The camera head of a crawling robot tilts between 20 degrees down and 75 up. Design the fixed support it swings in; 300 a year.

- The tilt axis runs across the robot, 24.5 mm above the deck.
- On the right the servo's round horn ends 25.5 mm from the middle. It has two M2 threads, 15 mm apart, and a centre screw to reach.
- On the left a sleeve of 5.95 mm diameter is the second bearing. It runs from 20.1 to 28.5 mm from the middle, where a flange stops it.
- Beside the head hang two lamps in clips, 14.2 mm across. Their centres lie 25.7 mm from the middle and 36.3 mm above the axis, the clips from 30 to 40 mm ahead of it. They swing with the head.
- Leads rise through a grommet in the deck, 14.8 mm across, 11.5 mm ahead of the axis.
- The servo stalls at 1.5 N m.
- The deck is 2.5 mm sheet and can take press-in nuts.

Two bearing points facing each other over a flat deck suggest a folded U. In 2.5 mm 5052 aluminium it is 56 mm wide outside. The right cheek then lies on the horn, and the left one sits on the sleeve with 0.5 mm of end play.

Two M2 screws, 15 mm apart, pass the servo's stall torque into the right cheek: 1,500 / 15 = 100 N each. A 7 mm hole between them reaches the horn's own screw. On the left, the 6 mm pivot hole is drilled and reamed after folding, so bending errors don't tilt the axis.

The cheeks are 45 mm high and 59 mm long, with the upper corners clipped by 13 mm. Without the front clips the lamps would strike the cheeks at 20 degrees down.

The base has a 15 mm hole in its middle, which clears the grommet's lip and lets the leads rise between the cheeks. Four M3 screws round it go into nuts in the deck.

The model, in build123d:

```python
"""Tilt bracket. Its origin lies on the deck at the grommet's centre, 11.5 mm ahead of the tilt axis; -Y points ahead and +X to the left."""

from functools import cache
from build123d import *

clear_m2 = 2.4
clear_m3 = 3.4
sheet_t = 2.5
deck_z = 78.5
head_y = -44.5
tilt_y = -33
tilt_z = 103
bracket_w, bracket_l, bracket_h, bracket_clip = 56, 59, 45, 13
bracket_hole_d, bracket_screw_xy = 15, 9.5
horn_pcd = 15
horn_hole_d = 7
pivot_d = 6


def level(z):
    return Plane.XY.offset(z)


def channel(w, h, t):
    """The section of a bent U of outside width w and height h, standing on y = 0."""
    with BuildSketch() as section:
        with Locations((0, h)):
            RectangleRounded(w, 2 * h, 2 * t)
            RectangleRounded(w - 2 * t, 2 * (h - t), t, mode=Mode.SUBTRACT)
        Rectangle(w, h, align=(Align.CENTER, Align.MIN), mode=Mode.INTERSECT)
    return section.sketch


@cache
def make_tilt_bracket():
    u, y, c = channel(bracket_w, bracket_h, sheet_t), bracket_l / 2, bracket_clip
    axis = (tilt_y - head_y, tilt_z - deck_z)
    with BuildPart() as bracket:
        extrude(Plane.XZ * u, amount=y, both=True)
        with BuildSketch(Plane.YZ):
            Polygon((-y, 0), (y, 0), (y, bracket_h - c), (y - c, bracket_h), (c - y, bracket_h), (-y, bracket_h - c), align=None)
        extrude(amount=bracket_w, both=True, mode=Mode.INTERSECT)
        with BuildSketch(Plane.YZ), Locations(axis):
            Circle(pivot_d / 2)
        extrude(amount=bracket_w, mode=Mode.SUBTRACT)
        with BuildSketch(Plane.YZ), Locations(axis):
            Circle(horn_hole_d / 2)
            with GridLocations(horn_pcd, 0, 2, 1):
                Circle(clear_m2 / 2)
        extrude(amount=-bracket_w, mode=Mode.SUBTRACT)
        with Locations(level(sheet_t)):
            Hole(bracket_hole_d / 2, sheet_t)
            with GridLocations(2 * bracket_screw_xy, 2 * bracket_screw_xy, 2, 2):
                Hole(clear_m3 / 2, sheet_t)
    return bracket.part


result = make_tilt_bracket()
```
